- Carries a boxed emergency stop button, facing up, in front of a robot's electrics box.
- Datum: the button's axis, at the underside of its box.
- The button's box is 56 mm square. Two M4 screws hold it, 35 mm to each side. Its lead leaves downward by a spout 14 mm across.
- The electrics box's front wall, 2 mm aluminium, is 54.2 mm behind the axis. It is flat from 46 mm below the datum to 24 above, where its edge is free. From 2 mm above the datum a 6 mm foam seal covers it; the box's cover lies over the seal, and slides 10 mm forward to come off.
- A 4 mm aluminium bearer is welded under the box's floor. Its underside is 54 mm below the datum, its front edge 3.8 mm behind the wall's face.
- Fittings on that wall leave 59 mm free to the left of the axis and 49 to the right.
- A hand hitting the button pushes down with up to 200 N.
- Rain and washing water; 100 a year.

The bracket has two bends: a flat top for the button, a leg down the wall and a foot under the bearer. It is laser-cut from 4 mm 5052 and folded, then welded to the aluminium wall and bearer, so no screw holes are made in the electrics box. It is powder-coated with it.

The blow acts 54.2 mm from the wall: 200 x 54.2 = 10.8 N m. The shelf is 86 mm wide, which gives 229 mm³ at each bend and 47 MPa.

The wall alone is too weak for the blow. Its top edge is free, so from a leg that ended on it the whole moment would go down through its lower bend. Even if 27 mm of wall on each side of the shelf helped, 140 mm of 2 mm sheet has 93 mm³ and would take 116 MPa, while 5052 softened by welding yields at about 90. So the leg runs on past the floor, and its foot turns back under the bearer to 19 mm behind the wall's face. The leg is welded to the wall down both sides, the foot to the bearer along its sides and rear edge.

The blow then presses the foot's rear edge up against the bearer with 10.8 N m / 19 mm, about 570 N, and the leg pulls the wall down in its own plane with 770 N. The bearer's edge is 3.8 mm behind: that leaves 2.9 N m for the wall's lower bend, or 31 MPa.

The foot reaches 15 mm under the bearer, because a hole in the bearer begins 19 mm behind its front edge and the rear weld needs the room between. It lies 0.5 mm below the bearer, so that the inside of the bend clears the bearer's edge; the welds bridge the gap.

At 43 mm to each side, the shelf stays clear of the fittings. The top runs 28 mm ahead of the axis, level with the button's box. An 18 mm hole lets the spout through, and two 4.5 mm holes take the screws.

The part in FreeCAD (millimetres):

```python
"""Stop shelf."""

import FreeCAD as App
import Part
from FreeCAD import Vector

CLEAR = {3: 3.4, 4: 4.5, 5: 5.5, 6: 6.6, 8: 9}  # ISO 273 clearance holes
TUBE_Z = 97
CLAMP_TOP = 29
SHEET_T = 2
BOX_FRONT = 584
BEARER_T = 4
TRAY_Z = TUBE_Z + CLAMP_TOP + BEARER_T
STOP_FOOT, STOP_FOOT_GAP = 19, 0.2 + 0.3  # how far the foot reaches behind the wall's face; under the bearer: room for the bend's inside radius, and for folding
SEAL_T = 6
SEAL_GAP = 0.7 * SEAL_T
TRAY_IN = SHEET_T + SEAL_GAP
TRAY_FRONT = BOX_FRONT - TRAY_IN
STOP_AT, STOP_BOX, STOP_STUD, STOP_SHELF_Z = (-115, 632), (56, 56, 52), 35, 180  # the button's axis in the robot, its box, its screws to each side, the height of the shelf's top in the robot


def fillet_bends(shape, r, corners):
    """Round the edges along x that pass through corners (y, z)."""
    edges = [e for e in shape.Edges
             if any(e.CenterOfMass.distanceToPoint(Vector(0, y, z)) < 1e-4 for y, z in corners)]
    return shape.makeFillet(r, edges)


def make_stop_shelf():
    out, foot = STOP_AT[1] - TRAY_FRONT, TRAY_Z - BEARER_T - STOP_FOOT_GAP - STOP_SHELF_Z  # the wall's face, and the top of the foot under the bearer
    t, r = BEARER_T, 5
    half = STOP_STUD + 8
    front = STOP_BOX[1] / 2
    section = [
        (front, 0), (-out, 0), (-out, foot), (-out - STOP_FOOT, foot),
        (-out - STOP_FOOT, foot - t), (-out + t, foot - t), (-out + t, -t), (front, -t),
    ]
    points = [Vector(-half, y, z) for y, z in section]
    shelf = Part.Face(Part.makePolygon(points + points[:1])).extrude(Vector(2 * half, 0, 0))
    shelf = fillet_bends(shelf, r, [(-out + t, -t), (-out, foot)])
    shelf = fillet_bends(shelf, r + t, [(-out, 0), (-out + t, foot - t)])

    holes = [Part.makeCylinder(9, t + 2, Vector(0, 0, -t - 1))]
    for x in (-STOP_STUD, STOP_STUD):
        holes.append(Part.makeCylinder(CLEAR[4] / 2, t + 2, Vector(x, 0, -t - 1)))
    return shelf.cut(holes)


result = make_stop_shelf()
Part.show(result)
```
